- Carries two stacked rotors of a drone out from its centre frame, and houses their leads.
- Datum: rotor axis; positions along the arm, outward positive.
- Frame clamps at -260 and -224 mm, motor clamps at -32 and 32 mm. All are 6 mm wide and bored 25 mm.
- 3 mm dowels stand up from below in the clamps at -260 and -32 mm, and set the motors upright.
- Leads enter at the inner end, at -266 mm. They leave on both sides at -170 mm through rubber grommets that need 15 mm holes.
- A sensor holder plugs the outer end at 178 mm, with a 2.2 mm screw from above at 168 mm.
- Load: 2 x 23 N upward at the datum; the rotor should move less than 1 mm.
- Indoors; 80 a year.

Bending is greatest at the outer frame clamp: 46 N x 224 mm = 10.3 N m. A 25 mm tube with a 0.8 mm wall has a section modulus of 357 mm³, so it sees 29 MPa. The rotor rises about 0.5 mm. Stiffness therefore sets the section, not strength, and the arm weighs 76 g.

7075-T6 tube stands up to the clamps' grip and needs no inserts. It is sawn to 444 mm and drilled in one jig, because the two dowel holes must line up for the rotor axes to come out parallel. They are 3.1 mm, a close fit on the dowels, and go through the lower wall only.

The two 15 mm lead holes are the largest cuts, so they go in the sides, near the neutral axis for lift. There the moment is down to 7.8 N m and the stress is about 25 MPa, still below that at the clamp. A 2.5 mm hole on top takes the sensor holder's screw.

The model, in FreeCAD:

```python
"""Arm."""

import math

import FreeCAD as App
import Part
from FreeCAD import Vector

HALF_PITCH = 212  # rotor axis from either centre line
REACH = HALF_PITCH * math.sqrt(2)  # rotor axis from the middle: a 600 wheelbase
PORT_SCREW_HOLE = 2.5
TUBE_D, TUBE_WALL = 25, 0.8
ARM_L, ARM_END = 444, 178
ARM_START = ARM_END - ARM_L
ROOT_CLAMPS, TIP_CLAMPS = (40, 76), (-32, 32)  # from the middle; from the rotor axis
PIN_HOLE = 3.1
PIN_STATIONS = (ROOT_CLAMPS[0] - REACH, TIP_CLAMPS[0])
GROMMET_X = -170
GROMMET_D = 15
PLUG_SCREW_X = ARM_END - 10


def tube(d, wall, length, holes=(), start=0):
    """Along x. holes: station, angle about the tube from +y toward +z, diameter, and whether through both walls."""
    base, along = Vector(start, 0, 0), Vector(1, 0, 0)
    part = Part.makeCylinder(d / 2, length, base, along)
    part = part.cut(Part.makeCylinder(d / 2 - wall, length, base, along))
    for x, angle, hole, through in holes:
        a = math.radians(angle)
        direction = Vector(0, math.cos(a), math.sin(a))
        bottom = Vector(x, 0, 0)
        if through:
            bottom = bottom - direction * (d / 2 + 1)
        part = part.cut(Part.makeCylinder(hole / 2, d + 2, bottom, direction))
    return part


ARM_HOLES = [*[(x, 270, PIN_HOLE, False) for x in PIN_STATIONS], (GROMMET_X, 0, GROMMET_D, True), (PLUG_SCREW_X, 90, PORT_SCREW_HOLE, False)]


def make_arm():
    return tube(TUBE_D, TUBE_WALL, ARM_L, ARM_HOLES, ARM_START)


result = make_arm()
Part.show(result)
```
